Each of the nine slots in a motor's stator needs insulation between the iron and a 400 V winding of 0.28 mm wire. The stack is 65 mm long. Measured from the motor's axis along the slot's middle, the slot begins at 12.9, behind the tooth tips. Its flanks run along 4 mm wide parallel teeth, so they spread by 20° each side of the middle. The floor lies 18.8 out along each tooth and square to it, and so has a shallow peak in the middle, at 20.0; its corners have a radius of 0.6.

A separate strip closes the slot's mouth later, its legs reaching out to 15.9 inside this piece. The wire turns over the stack's ends 4 mm out. The winding may reach 155 °C. With 1,200 motors a year, 10,800 pieces are needed.

Every tenth of a millimetre here is taken from the copper, so the liner is thin film that hugs the slot: 0.2 mm PPSU, which stands the 155 °C. It is cut flat on a steel-rule die and folded hot over a form. Three folds follow the floor, two at the corners and one at its peak, with an outside radius of 0.6 to match the iron.

The legs run up the flanks to 13.1 from the axis. The closing strip's legs then lap them by 2.9 mm along the flank, and that lap is the path a spark would have to creep from wire to iron.

At each end the film stands 3 mm out of the stack, 71 mm in all. It shields the wire from the sharp edge of the last sheet and still ends 1 mm short of where the wire turns over.

The part in build123d (millimetres):

```python
"""Slot liner."""

import math
from build123d import *

SLOTS = 9
SHEET_T, SHEETS = 0.5, 130
STACK_L = SHEET_T * SHEETS
SLOT_PITCH = 360 / SLOTS
SLOT_LEAN = math.radians(SLOT_PITCH / 2)
TOOTH_W = 4
SLOT_CORNER = 0.6
SLOT_FLOOR = 18.8
FILM_T = 0.2
CUFF = 3
LINER_FROM = 13.1


def on_flank(x, inset=0):
    """The point of a slot's upper flank at x, set in by inset. The slot lies along +x."""
    return x, (x * math.sin(SLOT_LEAN) - TOOTH_W / 2 - inset) / math.cos(SLOT_LEAN)


def slot_floor(inset=0):
    """A slot's floor, set in by inset: its lower corner, its middle and its upper corner."""
    corner = Vector(SLOT_FLOOR - inset, -TOOTH_W / 2 - inset).rotate(Axis.Z, SLOT_PITCH / 2)
    return [(corner.X, -corner.Y), ((SLOT_FLOOR - inset) / math.cos(SLOT_LEAN), 0), (corner.X, corner.Y)]


def flipped(point):
    return point[0], -point[1]


def folded_film(corners, radius):
    """The section of a strip of film whose outside runs anticlockwise through the corners."""
    with BuildSketch(mode=Mode.PRIVATE) as film:
        with BuildLine():
            FilletPolyline(*corners, radius=radius + FILM_T)
            offset(amount=FILM_T, side=Side.LEFT)
        make_face()
    return film.sketch


LINER_BEND = SLOT_CORNER - FILM_T
LINER_CORNERS = [flipped(on_flank(LINER_FROM)), *slot_floor(), on_flank(LINER_FROM)]
corners = LINER_CORNERS
radius = LINER_BEND
overhang = CUFF

with BuildPart() as film:
    extrude(Pos(0, 0, -overhang) * folded_film(corners, radius), STACK_L + 2 * overhang, dir=(0, 0, 1))

result = film.part
```
